- This cover closes the top of a camera housing on a garden robot and shades the camera's window. The camera itself is watertight.
- Datum: x from the middle, y ahead of the front axle, z above the ground, in mm.
- The housing's upper edge slopes from z = 226 at y = 75 to z = 242 at y = -30. Its half width is about 67 at the front, 77 at y = 10 and 81 at y = -22, and ribs on its sides stand out 2 more; it ends at y = -40.
- Fixing: 4 mm holes, reached from below, at (±42, 44) with their seat at z = 227.7, and at (±28, -24) with their seat at z = 238.1.
- The window's outer face lies at y = 88 and its top at z = 239; its frame reaches z = 249. The view ahead stays open.
- A round antenna cap, 151 across, stands behind with its centre at y = -120. Its rim is at z = 249.
- Nothing may rise above z = 267.
- Sun, rain and low branches; 30,000 a year.

Rain must run off outside the housing, so the hood's edge laps 2.5 mm below the housing's sloping rim. The roof falls gently to the rear and runs 28 mm ahead of the window, which shades it and keeps drips off it. It peaks at z = 259.

A roof that ran only 5 mm ahead would hardly shade the window: its front edge lies at z = 251, 12 mm above the window's top, so sun from straight ahead would strike the whole window until it stood about 67° high (tan 67° = 12 / 5). Carried forward at that height to 28 mm ahead of the window, the roof shades all of it, down to z = 202, from sun 60° high (49 / tan 60° = 28) and leaves the view ahead open. Its sloping shoulders run on to the front edge and stiffen it.

The antenna cap reaches forward to y = -44, into the hood's rear end. A round relief of 152 mm or more lets the two nest with a gap of at least 0.5 mm.

ASA suits years of sun. The hood is injection moulded with walls of 2.2 mm. Its front is open, and the mould's core fills it from there and from below, so the front ends of the side walls lean 4° where the steel shuts. They end bluntly at y = 84, and only the roof runs on ahead of them: walls that followed it forward would thin to a knife edge there, where the mould would scuff and flash. Four bosses of 7.4 mm come down from the roof and take 3.5 mm thread-forming screws. Their roots have a 0.8 mm radius, which avoids a sharp notch without a thick lump.

The model, in FreeCAD:

```python
"""Hood."""

import math
import FreeCAD as App
import Part
from FreeCAD import Vector

DRAFT, FINE, SHUT_OFF = 1.0, 0.6, 4  # degrees: on walls; on ribs and bosses; where the mould's halves shut on each other
FLOOR_R = 1.2
RIB_ROOT = 0.8
PILOT = {2.2: 1.8, 2.9: 2.4, 3.5: 2.9, 4.2: 3.5}  # mouths of the cored holes for thread-forming screws
BOSS = {2.2: 5.0, 2.9: 6.2, 3.5: 7.4, 4.2: 8.6}
ANTENNA_Y = -120
CAP_D = 151
POD_RIM = (75, 226, -30, 242)
HOOD_TOP = (80, 259, -60, 253)
HOOD_FRONT = 118  # draft and the rounded edge take 1.6 off, which leaves the roof 28.4 ahead of the window, to shade it
HOOD_SCREWS = [(42, 44), (28, -24)]


def tan(degrees):
    return math.tan(math.radians(degrees))


def both(points):
    """The points and their mirror images in x."""
    return [(side * p[0], *p[1:]) for p in points for side in ((1, -1) if p[0] else (1,))]


def mirrored(half):
    """A whole outline from its right half."""
    return [*half, *[(-p[0], *p[1:]) for p in reversed(half) if p[0]]]


def rect(x0, x1, y0, y1):
    return [(x0, y0), (x1, y0), (x1, y1), (x0, y1)]


def grown(corners, grow):
    """Corners (x, y) in counterclockwise order, their sides moved outward by grow."""
    corners = list(corners)
    if sum(a[0] * b[1] - a[1] * b[0] for a, b in zip(corners, corners[1:] + corners[:1])) < 0:
        corners.reverse()
    out = []
    for before, (x, y), after in zip(corners[-1:] + corners[:-1], corners, corners[1:] + corners[:1]):
        u = Vector(x - before[0], y - before[1], 0).normalize()
        v = Vector(after[0] - x, after[1] - y, 0).normalize()
        step = Vector(u.y + v.y, -u.x - v.x, 0) * (grow / (1 + u.dot(v)))
        out.append((x + step.x, y + step.y))
    return out


def prism(corners, z0, z1, draft=DRAFT, grow=0):
    """An outline raised from z0, where its sizes hold, to z1. It narrows by the draft, or widens if that is negative."""
    high = abs(z1 - z0)
    base = [Vector(x, y, z0) for x, y in grown(corners, grow)]
    end = [Vector(x, y, z1) for x, y in grown(corners, grow - high * tan(draft))]
    loops = [base, end]
    for i in range(len(base)):
        loops.append([base[i - 1], base[i], end[i], end[i - 1]])
    faces = [Part.Face(Part.makePolygon(loop + loop[:1])) for loop in loops]
    return Part.Solid(Part.Shell(faces))


def peg(x, y, d, z0, z1, draft):
    """A round of diameter d at z0 that narrows by the draft toward z1."""
    high = z1 - z0
    return Part.makeCone(d / 2, d / 2 - high * tan(draft), high, Vector(x, y, z0))


def slab(z0, z1, plane):
    """Everything between two levels."""
    box = Part.makeBox(1400, 1400, z1 - z0, Vector(-700, -700, z0))
    return box.transformed(plane.toMatrix())


def facing(origin, normal):
    """The plane through a point, square to the normal."""
    return App.Placement(origin, App.Rotation(Vector(0, 0, 1), normal))


def slope(y0, z0, y1, z1):
    """The plane through two lines across the mower; it faces up."""
    return facing(Vector(0, y0, z0), Vector(0, z0 - z1, y1 - y0) * math.copysign(1, y1 - y0))


def height(plane, y):
    normal = plane.Rotation.multVec(Vector(0, 0, 1))
    return plane.Base.z - normal.y / normal.z * (y - plane.Base.y)


def sided(corners, side):
    return [(side * c[0], *c[1:]) for c in corners]


HOOD_CHEEK = [(75.8, 70), (66.3, 120), (90, 120), (90, 70)]  # the side walls' front ends lean on the inside, where the mould shuts
HOOD_MOUTH = rect(60, 80, 83.5, 100)  # cut clear under the roof, so that the side walls end in blunt faces, which lean as well


def hood_seat(y):
    return height(slope(*POD_RIM), y) - 3


def hood_body(inset):
    front, side = Vector(73.5, 84, 0), Vector(82.5, 8, 0)
    front = front + (front - side).normalize() * (9 * inset)  # the room inside runs out at the front, along the side walls
    plan = mirrored([(52, HOOD_FRONT + 9 * inset), (front.x, front.y), (side.x, side.y), (85.5, -26), (54, -62)])
    shoulder = Vector(29, -118, -2).cross(Vector(27, -10, -24))
    planes = [
        slope(*HOOD_TOP),
        slope(*HOOD_TOP[:2], HOOD_FRONT, 253),
        facing(Vector(48, 88, 256), shoulder),
        facing(Vector(-48, 88, 256), Vector(-shoulder.x, shoulder.y, shoulder.z)),
    ]
    facets = prism(plan, 205, 270, DRAFT, -inset).cut([slab(-inset, 200, plane) for plane in planes])
    facets = facets.removeSplitter().Solids[0]
    smooth = facets.makeFillet(6 - 1.4 * inset, [e for e in facets.Edges if e.CenterOfMass.z > 206])
    rim = slope(*POD_RIM)
    below = slab(-100, -2.5 - inset, rim)
    antenna = peg(0, ANTENNA_Y, CAP_D + 1 + 2 * inset, 225, 270, -DRAFT)
    if not inset:
        return smooth.cut([below, antenna]).removeSplitter()
    cheeks = [prism(sided(HOOD_CHEEK, way), 220, 245, -SHUT_OFF, inset) for way in (1, -1)]
    room = smooth.cut([below, *cheeks]).removeSplitter()
    # the mouths stay 0.1 under the room's ceiling, which keeps their faces from coinciding
    ceiling = [slab(-inset - 0.1, 200, plane) for plane in planes]
    mouths = [prism(sided(HOOD_MOUTH, way), 215, 250, SHUT_OFF).cut(ceiling).removeSplitter().Solids[0] for way in (1, -1)]
    room = room.fuse(mouths).removeSplitter()
    room = room.cut(antenna).removeSplitter().Solids[0]
    # the edges around the wall that follows the antenna's cap
    edges = []
    for face in room.Faces:
        if isinstance(face.Surface, Part.Cone):
            for e in face.Edges:
                at = e.CenterOfMass
                if at.y < 0 and at.z > height(rim, at.y):
                    edges.append(e)
    return room.makeFillet(FLOOR_R, edges)


hood = hood_body(0).cut(hood_body(2.2)).removeSplitter()
for x, y in both(HOOD_SCREWS):
    top = height(slope(*HOOD_TOP), y)
    hood = hood.fuse(peg(x, y, BOSS[3.5], hood_seat(y), top - 1.5, -FINE)).removeSplitter()
    root = [
        e for e in hood.Edges
        if math.hypot(e.CenterOfMass.x - x, e.CenterOfMass.y - y) < 1 and e.CenterOfMass.z > top - 3
    ]
    hood = hood.makeFillet(RIB_ROOT, root)
    hood = hood.cut(peg(x, y, PILOT[3.5], hood_seat(y), top - 2, FINE)).removeSplitter()

result = hood
Part.show(result)
```
